Design the driven pulley on the input of a wrist reducer. A motor pulley with side flanges, T5 pitch and 30 teeth, lies 165 mm away; the ratio is 1 to 1 and the belt is 10 mm wide.

Datum is the end face of the reducer's rotating input, outward positive. That input is Ø34 and stands 6 mm out of its fixed housing. It has six M3 threads, 4.5 mm deep, on Ø27.5, round a 21 mm hollow bore. The belt's middle runs at +1.5 mm. A cover lies at +10.5 mm; stay at least 1.5 mm clear of it.

The pulley turns at up to 5,750 rpm and passes 1.2 N m at peak, reversing all day. Space is dry. Backlash and run-out here show at the tool. We build 1,000 arms a year with one each.

The belt's middle is almost level with the input's end face, so the pulley has to sit over the input like a cap. No catalogue pulley has that bore, so this one is made: teeth hobbed in a 6061-T6 slug, then tips and seat turned in one holding so that they run true.

A Ø34 seat reaches 5 mm back over the input and leaves 1 mm to the fixed housing. A 4.5 mm web lies on the end face, held by six M3 screws. Their heads sink into a Ø35 recess, 3 mm deep, so the outer face ends flat at +7.5 mm, 3 mm from the cover.

The toothed width is 12.5 mm for a 10 mm belt. There are no side flanges, as the motor pulley guides the belt. Between tooth root and recess 4 mm of metal remains, ample for a belt pull of 1.2 / 0.0239 = 50 N.

CAD program (FreeCAD, mm):

```python
"""Bend pulley."""

import math
import FreeCAD as App
import Part
from FreeCAD import Vector

X, Y, Z = Vector(1, 0, 0), Vector(0, 1, 0), Vector(0, 0, 1)
ORIGIN = Vector(0, 0, 0)
LEAD_IN = 0.5
CLEARANCE = {3: 3.4, 4: 4.5, 5: 5.5, 6: 6.6, 8: 9, 10: 11, 12: 13.5, 16: 18}
INPUT_D = 34
INPUT_CIRCLE = 27.5
INPUT_SCREWS = 6
PULLEY_TEETH = 30
PULLEY_D = 46.9
PULLEY_GROOVE = (3.2, 1.8, 1.9)  # mouth, root, depth
PULLEY_BOTTOM, PULLEY_TOP = -5, 7.5
BEND_PULLEY_WEB = 4.5
BORE_D = 16
RECESS_D = 35


def ring(centre, circle, count, start=0):
    """Points evenly spaced on a bolt circle."""
    angles = [math.radians(start + 360 * k / count) for k in range(count)]
    return [centre + Vector(math.cos(a), math.sin(a), 0) * (circle / 2) for a in angles]


def polygon(points):
    """The flat face inside a closed line of points."""
    return Part.Face(Part.makePolygon(points + points[:1]))


def turn():
    """Revolves the turned piece, with a lead-in on every open corner."""
    # The lead-in cones run on past the tooth tips, which the toothed section trims.
    over = 1
    rim = PULLEY_D / 2
    outside = [
        (rim - LEAD_IN, PULLEY_BOTTOM),
        (rim + over, PULLEY_BOTTOM + LEAD_IN + over),
        (rim + over, PULLEY_TOP - LEAD_IN - over),
        (rim - LEAD_IN, PULLEY_TOP),
    ]
    inside = [
        (INPUT_D / 2 + LEAD_IN, PULLEY_BOTTOM),
        (INPUT_D / 2, PULLEY_BOTTOM + LEAD_IN),
        (INPUT_D / 2, 0),
        (BORE_D / 2 + LEAD_IN, 0),
        (BORE_D / 2, LEAD_IN),
        (BORE_D / 2, BEND_PULLEY_WEB - LEAD_IN),
        (BORE_D / 2 + LEAD_IN, BEND_PULLEY_WEB),
        (RECESS_D / 2, BEND_PULLEY_WEB),
        (RECESS_D / 2, PULLEY_TOP - LEAD_IN),
        (RECESS_D / 2 + LEAD_IN, PULLEY_TOP),
    ]
    profile = polygon([Vector(r, 0, z) for r, z in outside + inside[::-1]])
    return profile.revolve(ORIGIN, Z, 360)


def pulley_section(z):
    """Outline of a T5 pulley, with a tooth on +x."""
    mouth, root, depth = PULLEY_GROOVE
    rim = math.sqrt(PULLEY_D ** 2 - mouth ** 2) / 2
    groove = [(rim, -mouth / 2), (PULLEY_D / 2 - depth, -root / 2), (PULLEY_D / 2 - depth, root / 2), (rim, mouth / 2)]
    points = []
    for k in range(PULLEY_TEETH):
        turned = App.Rotation(Z, 360 * (k + 0.5) / PULLEY_TEETH)
        points += [turned.multVec(Vector(x, y, 0)) + Z * z for x, y in groove]
    return polygon(points)


pulley = turn().common(pulley_section(-20).extrude(Z * 40))

# Clearance holes through the web
screws = [
    Part.makeCylinder(CLEARANCE[3] / 2, BEND_PULLEY_WEB + 2, p)
    for p in ring(Vector(0, 0, -1), INPUT_CIRCLE, INPUT_SCREWS)
]
pulley = pulley.cut(screws)

result = pulley
Part.show(result)
```
